Motor drivers sit on a metal plate inside a sealed plastic box. Four of these pieces lead their heat through the box's floor into an aluminium tray, and hold plate and box down.
- Tray: 3 mm thick, with a 9 mm hole on the piece's axis. Heights count from its top face.
- Box floor: 4 mm thick, lying on the tray, with a 30.5 mm hole.
- Seal: a flat rubber ring 30 × 44 × 2 mm on the floor, to be squeezed by 0.4 mm.
- Driver plate: underside at 12 mm, 4 mm thick, held by an M5 × 10 screw on the axis.
- Heat: about 10 W a piece.
- A lock nut 9.2 mm high fits under the tray.
- Rain and wash water reach the tray, and none may enter the box.

Heat decides the material: 6061-T6 conducts about ten times as well as stainless steel. A solid spigot of 30 mm, widening to a 44 mm flange, has roughly 0.07 K/W, so 10 W costs under 1 K. Thermal paste goes on both end faces.

The spigot is 4 + 2 − 0.4 = 5.6 mm long. It lands on the tray just when the flange has squeezed the seal by 0.4 mm, so tightening can't crush the rubber or the plastic floor. The flange is 6.4 mm thick and brings the top to 12 mm.

The M8 stud is part of the piece and 14 mm long, enough for tray and nut. Its thread relief is 6.2 mm across. At 8 N·m the nut pulls with about 5 kN, or 166 MPa there, so that is its limit.

It is turned from bar with its stud, then tapped M5 from the other end.

The model, in FreeCAD:

```python
"""Heat post. z = 0 bears on the tray, and the flange squeezes a seal on the box's floor. Both end faces get thermal paste."""

from math import radians, tan
import FreeCAD as App
import Part
from FreeCAD import Vector

PITCH = {5: 0.8}
TAP_DRILL = {5: 4.2}
HEAT_SPIGOT = 30
HEAT_FLANGE = 44
HEAT_STUD = 14
BOX_FLOOR, FLOOR_SEAL_T, FLOOR_SEAL_SQUEEZE = 4, 2, 0.4
SPREADER_Z = 12


def stepped(*steps, start=0, edge=0.5):
    """Half section of (diameter, length) steps along z. edge chamfers both ends."""
    points, z = [], start
    for d, length in steps:
        points += [(d / 2, z), (d / 2, z + length)]
        z += length
    (r0, z0), (r1, z1) = points[0], points[-1]
    points = [(r0 - edge, z0), (r0, z0 + edge), *points[1:-1], (r1, z1 - edge), (r1 - edge, z1)]
    return section_of([(0, z0), *points, (0, z1)])


def section_of(points):
    """A half section through (r, z) points."""
    return Part.Face(Part.makePolygon([Vector(r, 0, z) for r, z in points + points[:1]]))


def core_depth(d, depth):
    """A blind thread is drilled three pitches deeper than it is tapped."""
    return depth + 3 * PITCH[d]


def tap(top, d, depth):
    """A blind tapped hole, down the z axis from top."""
    r, core, deep = d / 2, TAP_DRILL[d] / 2, core_depth(d, depth)
    section = section_of([
        (0, top),
        (r, top),
        (r, top - depth),
        (core, top - depth),
        (core, top - deep),
        (0, top - deep - core / tan(radians(70))),
    ])
    return section.revolve(Vector(0, 0, 0), Vector(0, 0, 1), 360)


HEAT_SPIGOT_L, HEAT_RELIEF = BOX_FLOOR + FLOOR_SEAL_T - FLOOR_SEAL_SQUEEZE, (6.2, 2.5)

section = stepped(
    (8, HEAT_STUD - HEAT_RELIEF[1]),
    HEAT_RELIEF,
    (HEAT_SPIGOT, HEAT_SPIGOT_L),
    (HEAT_FLANGE, SPREADER_Z - HEAT_SPIGOT_L),
    start=-HEAT_STUD,
    edge=0.8,
)
post = section.revolve(Vector(0, 0, 0), Vector(0, 0, 1), 360)
post = post.cut(tap(SPREADER_Z, 5, 7.5))

result = post
Part.show(result)
```
